- A switchgear truck is rolled in by hand until it meets two pairs of stops, where its latches face their slots. In each pair, one stop sits on a fixed steel rail and one under the truck's latch beam. One shape should serve both.
- Datum: the rail's top face, and the upright plane in which the two stops meet.
- The beam's shelf, also steel, has its underside 17 mm above the rail. It reaches from 23 mm in front of the plane up to it.
- When the truck is cranked further in, its tray passes 12 mm above the rail, from 2 mm behind the plane.
- Rail and shelf overlap over a width of 20 mm.
- Worst load: 25 N m on the crank, while a truck sticks on its way out, pulls the beam rearward with 25 000 / 4.14 ≈ 6 kN, so 3 kN a pair.
- Indoors, damp. Four per panel, 1200 a year.

Each pair must overlap in a gap of 17 mm, yet the rail's stop must pass under the tray at 12 mm. A plain block of 16 × 15 × 10 mm does both jobs, depending on how it is turned.

On the rail it lies flat, 10 mm high, and the tray clears it by 2 mm. Under the shelf it stands 15 mm high and clears the rail by 2 mm. The two overlap by 10 + 15 − 17 = 8 mm.

The faces meet over 16 × 8 mm, so 3 kN presses them with 23 MPa. The hanging block is loaded hardest, at its root: 3000 × 11 / (16 × 10² / 6) ≈ 124 MPa, about half the yield stress of S235.

I saw the blocks from 15 × 10 mm bar, so only the length is cut. They are tumbled, welded on and then zinc plated with their carriers. The width of 16 mm leaves 4 mm of the overlap for the welds.

The model, in build123d:

```python
"""Truck stop. One under each end of the latch beam meets one on each rail, where the tongues face their slots. The rails are tightened with the truck latched.

Drawn as it lies on a rail: z = 0 is the rail's top face, y runs rearward, and the two stops meet at y = -7.5."""

from build123d import *

UP = (0, 0, 1)
TRUCK_STOP = (16, 15, 10)


def about(middle, size):
    return middle - size / 2, middle + size / 2


def outline(corners, radius=0):
    with BuildSketch() as sketch:
        with BuildLine():
            Polyline(*corners, close=True)
        make_face()
        if radius:
            fillet(sketch.vertices(), radius)
    return sketch.sketch


def window(us, vs, radius=0):
    return outline([(us[0], vs[0]), (us[1], vs[0]), (us[1], vs[1]), (us[0], vs[1])], radius)


def centred(size, radius=0, middle=(0, 0)):
    return window(about(middle[0], size[0]), about(middle[1], size[1]), radius)


def prism(way, span, sketch, mode=Mode.ADD):
    """Extrudes a sketch over a span along a way. The sketch is drawn in the other two of x, y and z."""
    plane = Plane.YZ if way[0] else Plane.XZ if way[1] else Plane.XY
    extrude(Pos(Vector(way) * span[0]) * (plane * sketch), span[1] - span[0], dir=way, mode=mode)


sketch = centred(TRUCK_STOP)
t = TRUCK_STOP[2]
way = UP

with BuildPart() as plate:
    prism(way, (0, t), sketch)

result = plate.part
```
